A robot's elbow turns in a fork. A gear bearing holds it on one side. On the other side, this fixed piece carries a ball bearing and lets the cables through along the axis.

Datum is the outer seat on the fork's cheek; depths go inward, in mm. The cheek is 7.5 thick, with a 64 bore, an 84 recess round the seat, and four M3 threads on a 74 circle. The elbow brings a lip seal for a 64 shaft at 9 to 13 deep, and a bearing 60 × 75 × 7 at 13 to 20 deep, fixed in the elbow. The gear side alone must locate the elbow sideways, so nothing here may clamp it. Radial load: up to 3 kN when the waist stops hard. Two 6 mm hoses and a wire bundle twist inside, so give them all the room you can. Coolant reaches the seal. 1,500 a year.

The bearing must be free to slide, so its seat is 59.98 mm, 0.02 mm under the ring's bore. The shoulder beside it stops 0.3 mm short of the ring. The elbow can then settle where the gear puts it.

The next step, 63.96 mm, does two jobs: it fits the fork's bore, and it runs on as the seal's track. An 82 mm flange, 3 mm thick, takes four M3 screws. These only hold the piece in, because the bore carries the radial load. Coolant could creep through the bore's 0.04 mm gap and along the threads to the cables, so the flange is set in flange sealant and the screws have a sealing patch.

For the cables I open the inside to 54 mm, which leaves a 3 mm wall under the bearing. That is ample: 3 kN acting 9 mm from the cheek bends the tube to about 2 MPa.

The piece is turned from C45 and drilled. Bearing seat and seal track are ground, and nickel plating keeps coolant from rusting the track. All outer corners have a 0.5 mm lead-in.

The part in CadQuery (millimetres):

```python
"""Elbow sleeve. z = 0 is the outer seat on the fork's cheek; z points outward, so depths are negative."""

import cadquery as cq

CLEAR = {3: 3.4, 4: 4.5, 5: 5.5, 6: 6.6, 8: 9, 10: 11}
LEAD = 0.5  # lead-in chamfer on bores, spigots and shaft ends
SLIP = 0.04  # comes off a spigot that is pushed in by hand
SNUG = 0.02  # comes off the bore that grips a bearing; the ring that slides has as much play
FLOAT = 0.3  # end play of the sliding inner ring at J3

FORK_SEAT = 47
SLEEVE_D, SLEEVE_FLANGE, SLEEVE_SPOTS = 64, 82, 74
ELBOW_HUB_HALF = 38
J3_BEARING, J3_SEAL = (60, 75, 7), (SLEEVE_D, 78, 4)  # a 6712 behind a lip seal
J3_BEARING_Y = J3_SEAL[2] - ELBOW_HUB_HALF
SLEEVE_FLANGE_T = 3

start = -J3_BEARING_Y - J3_BEARING[2] - FORK_SEAT
shoulder = -J3_BEARING_Y - FORK_SEAT + FLOAT

bearing_seat = (
    cq.Workplane("XY", origin=(0, 0, start))
    .circle((J3_BEARING[0] - SNUG) / 2)
    .extrude(shoulder - start)
    .faces("<Z").edges().chamfer(LEAD)
)
spigot = (
    cq.Workplane("XY", origin=(0, 0, shoulder))
    .circle((SLEEVE_D - SLIP) / 2)
    .extrude(-shoulder)
    .faces("<Z").edges().chamfer(LEAD)
)
flange = (
    cq.Workplane("XY")
    .circle(SLEEVE_FLANGE / 2)
    .extrude(SLEEVE_FLANGE_T)
    .edges("%CIRCLE").chamfer(LEAD)
)
bore = cq.Workplane("XY", origin=(0, 0, start)).circle(54 / 2).extrude(SLEEVE_FLANGE_T - start)
holes = (
    cq.Workplane("XY")
    .polarArray(SLEEVE_SPOTS / 2, 45, 360, 4)
    .circle(CLEAR[3] / 2)
    .extrude(SLEEVE_FLANGE_T)
)

result = (
    flange.union(spigot)
    .union(bearing_seat)
    .cut(bore)
    .edges(cq.selectors.RadiusNthSelector(0)).chamfer(LEAD)
    .cut(holes)
)
```
